The hollow shaft of a robot joint's motor drives a strain wave gear, while a slowly turning tube full of cables passes through it.

Positions in mm from the rear bearing's rear face, forward positive:

- Encoder carrier, bore 17.05: −6.9 to −4.3.
- Brake hub, bore 17, with a flat 0.3 deep: −4.3 to −1.3.
- Bearings 17 × 23 × 4: 0 to 4 and 73.9 to 77.9.
- Motor rotor, bore 34, bonded: 6.5 to 20.5, slid on from the rear.
- Rubber seal lip on 18 dia, in grease: about 26.7.
- Gear's wave generator, bore 18, with a flat 0.3 deep: 65.5 to 73.2.
- Cable tube: 14.96 outside, running the whole length.

It turns at up to 3,030 rpm. Torque reaches 1.5 N m at the gear and 0.8 N m at the brake. The gear mesh needs both bearings and the generator in line. 800 are needed a year.

The cable tube and the 17 mm bearings leave very little wall. With a 15.5 mm bore the tube runs 0.27 mm clear, and the shaft is 0.75 mm thick at the bearings and 0.45 under the brake's flat. Torque is not the difficulty: 800 / (2 × 206 × 0.45) is about 4 MPa there. Stiffness and wear are, so I choose 42CrMo4.

It is turned from a slug. A solid hub fills the rotor's 34 mm bore, and a 36 mm collar stops the rotor as it slides on from the rear. One 18.02 mm land runs from the hub to the front bearing and serves both the seal and the wave generator. It is hardened under the lip, which would otherwise wear a groove.

The seats are ground in one holding, which keeps bearings and generator in line. Neither flat runs into a bearing's seat, so both inner rings are supported all round.

CAD program (CadQuery, mm):

```python
"""Large motor shaft. Z is its axis, forward positive; the rear bearing's rear face, from which the brief measures, lies at Z = -27."""

import math
import cadquery as cq

BEARING_FROM = 6
PLAY = 0.03
GRIP = 0.02
SEAT_WEB = 1.5
SHAFT_FLAT = 0.3
RING_FACE = -3.7
DISC_GAP = 0.5  # between the output's encoder disc and the tube's bearing

SHAFT, LAND, BALL = 17, 18, (17, 23, 4)
TUBE, TUBE_BALL = 15, (15, 21, 4)
BRAKE_WIDTH, SHIELD, OUT_THICK = 9, 3.5, 2

FLOOR, STACK, WINDING, ROTOR = -2.5, 14, 3.5, 34
ROLLER = (40, 65, 10)
GEAR_WIDTH, CUP_LENGTH = 7.5, 29

bearing_to = BEARING_FROM + ROLLER[2]
cup_from = bearing_to + SEAT_WEB
gear_to = cup_from + CUP_LENGTH
gear_from = gear_to - GEAR_WIDTH
wave_from = gear_from - 0.5
journal_from = gear_to + 0.4
shaft_to = journal_from + BALL[2]
stack_to = FLOOR - 0.5 - WINDING
stack_from = stack_to - STACK
shield_to = stack_from - WINDING - 0.5
shield_from = shield_to - SHIELD
ball_from = shield_from + 1
brake_from = shield_from - BRAKE_WIDTH
tube_ball_from = brake_from + RING_FACE + OUT_THICK + DISC_GAP
shaft_from = tube_ball_from + TUBE_BALL[2] + 0.3


def broken(corners, way):
    """A turned contour (diameter, z, chamfer) with its chamfers drawn. way: 1 outside, -1 inside."""
    ends = [(corners[0][0] - way, corners[0][1]), *corners, (corners[-1][0] - way, corners[-1][1])]
    points = []
    for before, (d, z, *size), after in zip(ends, corners, ends[2:]):
        for other in (before, after) if size else ():
            points.append((d + math.copysign(2 * size[0], other[0] - d), z) if abs(other[1] - z) < 1e-6 else (d, z + math.copysign(size[0], other[1] - z)))
        points += [] if size else [(d, z)]
    return points


def half_section(outside, inside):
    points = [(d / 2, z) for d, z in broken(outside, 1) + broken(inside, -1)[::-1]]
    return cq.Workplane("XZ").polyline(points).close()


def shaft_profile():
    """One ground land takes the shaft seal's lip and the wave generator. Under the lip it is hardened."""
    land, journal, shoulder, hub, way = LAND + GRIP, SHAFT + 0.01, SHAFT + 1.6, ROTOR - PLAY, TUBE + 0.5
    rear = ball_from + BALL[2]
    return ([(journal, shaft_from, 0.2), (journal, rear), (shoulder, rear), (shoulder, stack_from), (hub, stack_from, 0.3), (hub, stack_to),
             (ROTOR + 2, stack_to), (ROTOR + 2, stack_to + 1, 0.2), (land, stack_to + 1), (land, journal_from, 0.2), (journal, journal_from), (journal, shaft_to, 0.2)],
            [(way, shaft_from, 0.2), (way, shaft_to, 0.2)])


def shaft_flats():
    """On which diameter, and from where to where, the flats run that drive and stop the wave generator and the brake's disc. Neither runs under a bearing."""
    return [(LAND, wave_from + 0.5, journal_from), (SHAFT, shaft_from, shield_from - 0.8)]


def flat_block(d, z0, z1):
    return cq.Workplane("XY", origin=(d / 2 - SHAFT_FLAT, 0, z0)).box(1, 6, z1 - z0, centered=(False, True, False))


shaft = half_section(*shaft_profile()).revolve(360, (0, 0), (0, 1))
for flat in shaft_flats():
    shaft = shaft.cut(flat_block(*flat))

result = shaft
```
